Four small gearboxes in a cleaning robot use the same intermediate gear, between the motor's pinion and a slower wheel. Levels are measured from the motor's face.

- It runs on a fixed steel pin of 2 mm, between a boss at level 3.2 and a cover at 11.9.
- Input: nylon pinion, module 0.5, 12 teeth, shifted by +0.4 module, with its root cut 0.1 mm deeper than standard to clear longer mating teeth, levels 2.8 to 7.3, centre distance 13.2 mm. Reduction 3.33.
- Output: nylon wheels, module 0.6, unshifted, levels 7.6 to 11.6. They have 58, 46 or 30 teeth at 21.54, 17.94 or 13.14 mm.
- Pressure angle 20°.
- Up to 2,760 rpm, and 0.104 N m at a jam.
- Greased once, for life.
- Four in each robot: 1,200,000 a year.

The input ratio gives 40 teeth. The three output distances all fit 13 teeth with a shift of +0.4 module, which also avoids the undercut that so few teeth would have. One moulding therefore serves all four boxes. Acetal runs well against the nylon mates and on a bare steel pin.

The large wheel lies at levels 3.3 to 6.8. The output wheels overlap it in plan, so it stops 0.8 mm below them. The small gear runs on to 11.6, which leaves 0.4 mm of end play in all.

The bore is 2.2 mm, which leaves 0.2 mm of play on the pin. The large wheel's teeth are 0.1 mm longer than standard, so that they stay in mesh over that play.

At a jam the tooth force is 104 / 3.9 = 27 N. Over 4 mm of face, with a form factor of 0.33, that gives 34 MPa, which acetal stands for short peaks. The large wheel is thinned to a 2.1 mm web for even cooling.

The model, in CadQuery:

```python
"""Cluster gear."""

import math
import cadquery as cq

CLUSTER_WHEEL, CLUSTER_PINION = (0.5, 40), (0.6, 13)
SHIFT, BACKLASH = 0.4, 0.2  # in modules; pinions under 17 teeth are shifted
LONG_TIP = 0.1  # the cluster wheel's teeth are longer, so that the first stage stays in mesh over the play of its pin
GEAR_BORE = 2.2
GEAR_RIM = 1.8
CLUSTER_T = 3.3
HIGH_T = 7.6
GEARS_T = 11.6


def polar(r, angle):
    return r * math.cos(math.radians(angle)), r * math.sin(math.radians(angle))


def shift(gear):
    return SHIFT if gear[1] < 17 else 0


def tip_r(gear):
    return gear[0] * (gear[1] / 2 + 1 + shift(gear) * 0.6) + LONG_TIP * (gear == CLUSTER_WHEEL)


def toothed(gear, start, end):
    """An involute spur gear of 20 degrees, with a tooth on the x axis."""
    m, count = gear
    pitch, alpha = m * count / 2, math.radians(20)
    base, root, tip = pitch * math.cos(alpha), pitch - m * (1.25 - shift(gear)), tip_r(gear)
    involute = lambda a: math.tan(a) - a
    thick = m * (math.pi / 2 + 2 * shift(gear) * math.tan(alpha) - BACKLASH / 2)
    half = lambda r: math.degrees(thick / 2 / pitch + involute(alpha) - involute(math.acos(min(base / r, 1))))
    mid = (root + tip) / 2
    profile = cq.Workplane("XY", origin=(0, 0, start)).moveTo(*polar(root, -half(root)))
    for k in range(count):
        a = k * 360 / count
        if k:
            profile = profile.lineTo(*polar(root, a - half(root)))
        profile = (
            profile.threePointArc(polar(mid, a - half(mid)), polar(tip, a - half(tip)))
            .lineTo(*polar(tip, a + half(tip)))
            .threePointArc(polar(mid, a + half(mid)), polar(root, a + half(root)))
        )
    return profile.close().extrude(end - start)


def rim_r(gear):
    """The middle of the rim under its teeth."""
    return gear[0] * (gear[1] / 2 - 1.25) - GEAR_RIM / 2


def dished(body, gear, hub_r, start, end, depth):
    """Thins a wheel to a web between hub and rim."""
    for z in (start, end - depth):
        ring = (
            cq.Workplane("XY", origin=(0, 0, z))
            .circle(rim_r(gear) - GEAR_RIM / 2)
            .circle(hub_r)
            .extrude(depth)
        )
        body = body.cut(ring)
    return body


def make_cluster_gear():
    gear = toothed(CLUSTER_WHEEL, CLUSTER_T, HIGH_T - 0.8)
    gear = gear.union(toothed(CLUSTER_PINION, HIGH_T - 0.8, GEARS_T))
    gear = dished(gear, CLUSTER_WHEEL, 5.2, CLUSTER_T, HIGH_T - 0.8, 0.7)
    return gear.cut(cq.Workplane("XY").circle(GEAR_BORE / 2).extrude(GEARS_T))


result = make_cluster_gear()
```
